This is the still centre of a solvent waste cap: it carries every line and seals the canister while a threaded collar turns round it. Heights run from the neck rim, which spans 42 to 47.5 mm in diameter. The collar's 2.8 mm shoulder has its underside at 22.2 mm and a 49.2 mm opening; below it the thread leaves 51.4 mm free. The shoulder presses with up to 455 N, through a 42 x 3 mm FKM O-ring that solvent must not reach. On top come three 1/4-28 UNF fittings and a similar earth stem that takes side loads, all with 5.3 mm ferrules tapering to 4.2 mm; an NPT 1/8 hose connector; and a GL14 filter, its neck 10 mm long under a 20 mm shoulder, sealing on its end. Capillaries are 3.2 mm. Keep it light. We need 3,000 a year, for methanol and acetonitrile at 5 to 40 °C.

Solvent resistance, a flexible lip and soft seats in one piece point to PTFE. It cannot be injection moulded, so the core is turned from rod and its upright ports are milled.

- **Neck seal:** a 0.5 mm lip folds round the O-ring's inside and underside, so no joint leads vapour to the rubber.
- **Collar:** the 50.9 mm flange has 0.5 mm of play in the thread and the 48.6 mm waist 0.6 mm in the opening. A 49.8 mm bead snaps through and leaves 0.45 mm of end play.
- **Ferrule ports:** 30° seats start 10 mm down, with 3.3 mm bores below. The stem's port is sunk 4 mm under a plain 6.4 mm hole, which takes its side load.
- **Filter port:** the floor is 9.8 mm below a 21.5 mm recess, so the neck's end lands before its shoulder. A run-out groove keeps unfinished thread off that floor.
- **Underside:** a 43 mm hollow saves nearly 40 g.

The part in build123d (millimetres):

```python
"""Core. The collar presses on the flange and turns under the bead. The lip meets the neck's rim and keeps the waste off the gasket."""

from math import cos, radians, sin, tan
from build123d import *

B53_CREST = 51.4  # free bore inside the ridge of the collar's thread
NECK_FREE = 24  # rim to shoulder of the shortest neck that the cap seals on
UNF_D = 6.35
NPT_MOUTH = 10.24
NPT_TAPER = 1 / 16
NPT_D = NPT_MOUTH - 4 * NPT_TAPER  # the port is cut to that taper, but drawn straight at its size 4 down
GL14_D, GL14_PITCH = 14.2, 2.5  # GL14 of the exhaust filter
TUBE_BORE = 3.3
TAP_LEAD, TAP_ROOM = 1.5, 0.25  # pitches of unfinished thread at a tap's tip; mm left under it
COLLAR_H = 47
SHOULDER_T = 2.8
OPENING_D = 49.2  # passes the core's head and snaps over its bead
GASKET_BORE, CORD_D = 42, 3  # O-ring of 70 Shore A over the middle of the rim: squeezed 15 to 25% at 2 to 4 N m
LIP_D, LIP_T, FOLD_ANGLE = 49, 0.5, 45  # the lip is one with the core and folds round the inside of the ring
RING = ((GASKET_BORE + CORD_D) / 2, LIP_T + CORD_D / 2)
FOLD_R = CORD_D / 2 + LIP_T
CORE_D, CORE_PROUD, CORE_EDGE = 49, 16.3, 0.8
BEAD_D, BEAD_UNDER, BEAD_RAMP = 49.8, 0.6, 2
WAIST_D = OPENING_D - 0.6  # between bead and flange; turns freely in the collar's opening, also when warm
FLANGE_D = B53_CREST - 0.5  # turns freely inside the ridge of the collar's thread
HOLLOW_D, HOLLOW_H = 43, 14
END_PLAY = 0.15  # and twice as much again up the bead; drawn with the flange up against the collar, as on a canister
CORE_Z, DECK_Z = NECK_FREE - 2, COLLAR_H + CORE_PROUD
CORE_H = DECK_Z - CORE_Z
FLANGE_Z, FLANGE_TOP = LIP_T + CORD_D, COLLAR_H - SHOULDER_T - CORE_Z
BEAD_Z = FLANGE_TOP + SHOULDER_T + END_PLAY + BEAD_UNDER
FOLD_END = (RING[0] - FOLD_R * cos(radians(FOLD_ANGLE)), RING[1] + FOLD_R * sin(radians(FOLD_ANGLE)))
HOLLOW_Z = FOLD_END[1] + (HOLLOW_D / 2 - FOLD_END[0]) / tan(radians(FOLD_ANGLE))
FITTING_AT = [(0.7, -14.8), (11, -14.8), (-3, 16)]
HOSE_AT, STEM_AT, FILTER_AT = (16, 0), (5.5, -1.5), (-12.5, 0)
MOUTH, LEAD = 0.15, 0.5
PORT_DRILL, PORT_THREAD, PORT_DEPTH = 5.5, 8.5, 10  # full thread to 7.1
SEAT_D, SEAT_ANGLE, SEAT_R = 5.3, 30, 2
HOSE_DRILL, HOSE_THREAD, HOSE_DEPTH, HOSE_BORE = 8.7, 12, 14, 6  # drill and depth of an NPT 1/8 taper tap
RECESS_D, RECESS_DEPTH = 21.5, 2.5
FILTER_THREAD, RUN_OUT_D, VENT_D = 8.3, 14.4, 10
FILTER_TAP = FILTER_THREAD + TAP_LEAD * GL14_PITCH
FILTER_DEPTH = FILTER_TAP + TAP_ROOM
STEM_HOLE, STEM_SINK = 6.4, 4  # a fourth capillary port, sunk so that the stem's plain shank takes side loads
DOWN = (Align.CENTER, Align.CENTER, Align.MAX)


def corners(sketch, *points):
    return [sketch.vertices().sort_by_distance((*p, 0))[0] for p in points]


def make_seat():
    """The room of a ferrule's seat: a slim cone with a round end, from z = 0 down."""
    apex = (0, -SEAT_D / 2 / tan(radians(SEAT_ANGLE / 2)))
    with BuildPart() as seat:
        with BuildSketch(Plane.XZ) as section:
            Polygon((-SEAT_D / 2, 0), apex, (SEAT_D / 2, 0), align=None)
            fillet(corners(section, apex), SEAT_R)
            split(bisect_by=Plane.YZ)
        revolve(axis=Axis.Z)
    return seat.part


seat = make_seat()
head, waist, flange, hollow = CORE_D / 2, WAIST_D / 2, FLANGE_D / 2, HOLLOW_D / 2
with BuildPart() as core:
    with BuildSketch(Plane.XZ) as section:
        with BuildLine():
            Polyline(FOLD_END, (hollow, HOLLOW_Z), (hollow, HOLLOW_H), (0, HOLLOW_H), (0, CORE_H), (head, CORE_H),
                     (head, BEAD_Z + BEAD_RAMP), (BEAD_D / 2, BEAD_Z), (waist, BEAD_Z - BEAD_UNDER),
                     (waist, FLANGE_TOP), (flange, FLANGE_TOP), (flange, FLANGE_Z), (RING[0], FLANGE_Z))
            ThreePointArc((RING[0], FLANGE_Z), (GASKET_BORE / 2, RING[1]), (RING[0], LIP_T))
            Polyline((RING[0], LIP_T), (LIP_D / 2, LIP_T), (LIP_D / 2, 0), (RING[0], 0))
            ThreePointArc((RING[0], 0), (RING[0] - FOLD_R, RING[1]), FOLD_END)
        make_face()
        fillet(corners(section, (head, CORE_H)), CORE_EDGE)
    revolve(axis=Axis.Z)
    deck = Plane.XY.offset(CORE_H)
    # Ports of the capillaries and the earth stem, 1/4-28 UNF, with a conical seat for the ferrule in the floor
    with Locations(deck), Locations(*FITTING_AT, (*STEM_AT, -STEM_SINK)):
        Hole(UNF_D / 2, PORT_THREAD)
        CounterBoreHole(TUBE_BORE / 2, PORT_DRILL / 2, PORT_DEPTH, CORE_H)
        with Locations((0, 0, -PORT_DEPTH)):
            add(seat, mode=Mode.SUBTRACT)
    with Locations(deck), Locations(*FITTING_AT, STEM_AT):
        CounterSinkHole(UNF_D / 2, UNF_D / 2 + MOUTH, STEM_SINK, 90)
    with Locations(deck), Locations(STEM_AT):
        Hole(STEM_HOLE / 2, STEM_SINK)
    # Hose port, NPT 1/8
    with Locations(deck), Locations(HOSE_AT):
        CounterBoreHole(HOSE_BORE / 2, HOSE_DRILL / 2, HOSE_DEPTH, CORE_H)
        CounterSinkHole(NPT_D / 2, NPT_MOUTH / 2 + MOUTH, HOSE_THREAD, 90)
    # Filter port, GL14: the tap runs out in a groove, so that the filter's stem reaches the floor and seals there
    with Locations(deck), Locations(FILTER_AT):
        Hole(RECESS_D / 2, RECESS_DEPTH)
        with Locations((0, 0, -RECESS_DEPTH)):
            CounterSinkHole(GL14_D / 2, GL14_D / 2 + LEAD, FILTER_THREAD - RECESS_DEPTH, 90)
        with Locations((0, 0, -FILTER_THREAD)):
            Cylinder(RUN_OUT_D / 2, FILTER_DEPTH - FILTER_THREAD, align=DOWN, mode=Mode.SUBTRACT)
        Hole(VENT_D / 2, CORE_H)

result = core.part
```
